Flowers are fed by hand into a sloping chute at the end of a trimmer. This part carries the chute, fixes it to the machine, and gives the hands a level rim to push flowers from. We make 200 a year.

Measure from the drum's axis and from the part's outer upright face. The chute is a half pipe of 1.5 mm stainless, 57 mm inner radius, sloping at 45 degrees and welded on. Two flat cheeks carry its sides up into the corner between the upright face and the rim. At the upright face its lowest point is 57 mm below the axis; at the top it ends in a level plane 104.5 mm above the axis.

The end plate has two M5 threads, 76.3 mm either side of the axis and 10.7 mm below it. A lid arch swings just behind, so 1 mm washers keep this part off the plate. Below the axis the machine's skin leaves a recess of 108 mm radius, closed 90 mm down; above the axis the sides are free.

Someone may lean on the rim's far end with 100 N. Food-like cleanliness, no sharp corners toward the hands.

One L-shaped sheet does both jobs: an upright flange against the machine and a level rim at the top. It is 2 mm stainless 304, laser-cut and bent once, with an inner radius of one thickness, so it welds readily to the chute.

A pipe cut at 45 degrees gives an ellipse, so both openings end in half ellipses of 57 by 80.6 mm. They run into each other across the bend and leave the throat open. The bend itself is only two strips of 43 mm beside it.

Below the axis the upright part has a radius of 100 mm and ends 88 mm down, which clears the recess all round. The level rim is rounded to 100 mm too and reaches out 217 mm. The laser leaves the sheet's edges square, which is too sharp for hands, so the order asks for a rounding of 0.5 mm: on both edges of the outline, and on the throat's edge away from the chute. The throat's other edge lies against the chute and stays square for the weld; so does the straight lower end, which is away from the hands.

Leaning there makes 21.7 Nm. Over the 77 mm from the screws to the lower edge that is about 140 N a screw, once the edge has closed the 1 mm gap. The welded chute braces the corner; the give must be tested.

The part in FreeCAD (millimetres):

```python
"""Hopper flange."""

from math import cos, pi, radians, sin, tan

import FreeCAD as App
import Part
from FreeCAD import Vector

CLEAR = {3: 3.4, 4: 4.8, 5: 5.5, 6: 6.6, 8: 9}  # ISO 273 clearance holes


def polar(centre, radius, angle):
    """A point in a plane; the angle runs from the plane's first axis toward its second."""
    return centre[0] + radius * cos(radians(angle)), centre[1] + radius * sin(radians(angle))


WIDTH = 440
FRONT_TOP = 175
DRUM = (17, 265)
HOPPER_R = 57
HOPPER_RIM_R = 100
HOPPER_TOP = 371.5
HOPPER_REACH = 117
HOPPER_SLOPE = 45
HOPPER_T = 2
HOPPER_EDGE = 0.5  # rounding of the edges toward the hands
HOPPER_SCREWS = [polar(DRUM, 77, a) for a in (188, -8)]
CHUTE_TOP = HOPPER_TOP - HOPPER_T - DRUM[1]
CHUTE_LONG = HOPPER_R / cos(radians(HOPPER_SLOPE))  # half axis of the chute's cut ends
CHUTE_Z = CHUTE_LONG - HOPPER_R
CHUTE_X = (CHUTE_Z - CHUTE_TOP) / tan(radians(HOPPER_SLOPE))

high, low = CHUTE_TOP - HOPPER_T, FRONT_TOP + 2 - DRUM[1]


def plate(base, along, normal, rim_at, throat_at, end):
    """A U-shaped plate with a round rim and an elliptic throat, its legs running along to end."""

    def point(a, y):
        return base + along * a + Vector(0, y, 0)

    throat = Part.Ellipse(
        point(throat_at + CHUTE_LONG, 0), point(throat_at, HOPPER_R), point(throat_at, 0)
    )
    outline = Part.Wire([
        Part.makeLine(point(end, -HOPPER_RIM_R), point(rim_at, -HOPPER_RIM_R)),
        Part.Arc(
            point(rim_at, -HOPPER_RIM_R),
            point(rim_at - HOPPER_RIM_R, 0),
            point(rim_at, HOPPER_RIM_R),
        ).toShape(),
        Part.makeLine(point(rim_at, HOPPER_RIM_R), point(end, HOPPER_RIM_R)),
        Part.makeLine(point(end, HOPPER_RIM_R), point(end, HOPPER_R)),
        Part.makeLine(point(end, HOPPER_R), point(throat_at, HOPPER_R)),
        throat.toShape(pi / 2, 3 * pi / 2),
        Part.makeLine(point(throat_at, -HOPPER_R), point(end, -HOPPER_R)),
        Part.makeLine(point(end, -HOPPER_R), point(end, -HOPPER_RIM_R)),
    ])
    return Part.Face(outline).extrude(normal * HOPPER_T)


X, Z = Vector(1, 0, 0), Vector(0, 0, 1)

# upright plate
rim = plate(Vector(0, 0, 0), Z, X, 0, CHUTE_Z, high)
for y, z in HOPPER_SCREWS:
    rim = rim.cut(
        Part.makeCylinder(CLEAR[5] / 2, HOPPER_T, Vector(0, y - DRUM[0], z - DRUM[1]), X)
    )

# top plate
top = plate(Vector(0, 0, CHUTE_TOP), X, Z, -HOPPER_REACH, CHUTE_X, -HOPPER_T)

# bends between the plates, one on each side of the chute
bend = (-HOPPER_T, high)
bends = []
for y in (-HOPPER_RIM_R, HOPPER_R):
    inner, outer = [
        [Vector(px, y, pz) for px, pz in (polar(bend, r, a) for a in (0, 45, 90))]
        for r in (HOPPER_T, 2 * HOPPER_T)
    ]
    profile = Part.Wire([
        Part.makeLine(inner[0], outer[0]),
        Part.Arc(*outer).toShape(),
        Part.makeLine(outer[2], inner[2]),
        Part.Arc(*inner).toShape(),
    ])
    bends.append(Part.Face(profile).extrude(Vector(0, HOPPER_RIM_R - HOPPER_R, 0)))

flange = rim.multiFuse([top] + bends).removeSplitter()

# The rounding runs on round the bends and the upright plate, whose lower end is cut off last.
# The throat's edge against the chute stays square for the weld.
edges = []
for edge in flange.Edges:
    centre = edge.CenterOfMass
    on_rim = centre.x < -HOPPER_REACH - HOPPER_RIM_R / 2
    on_top = abs(centre.z - CHUTE_TOP - HOPPER_T) < 0.001 and centre.x < -HOPPER_T - 0.001
    if on_rim or on_top:
        edges.append(edge)

result = flange.makeFillet(HOPPER_EDGE, edges).cut(
    Part.makeBox(HOPPER_T, WIDTH, WIDTH, Vector(0, -WIDTH / 2, low - WIDTH))
)
Part.show(result)
```
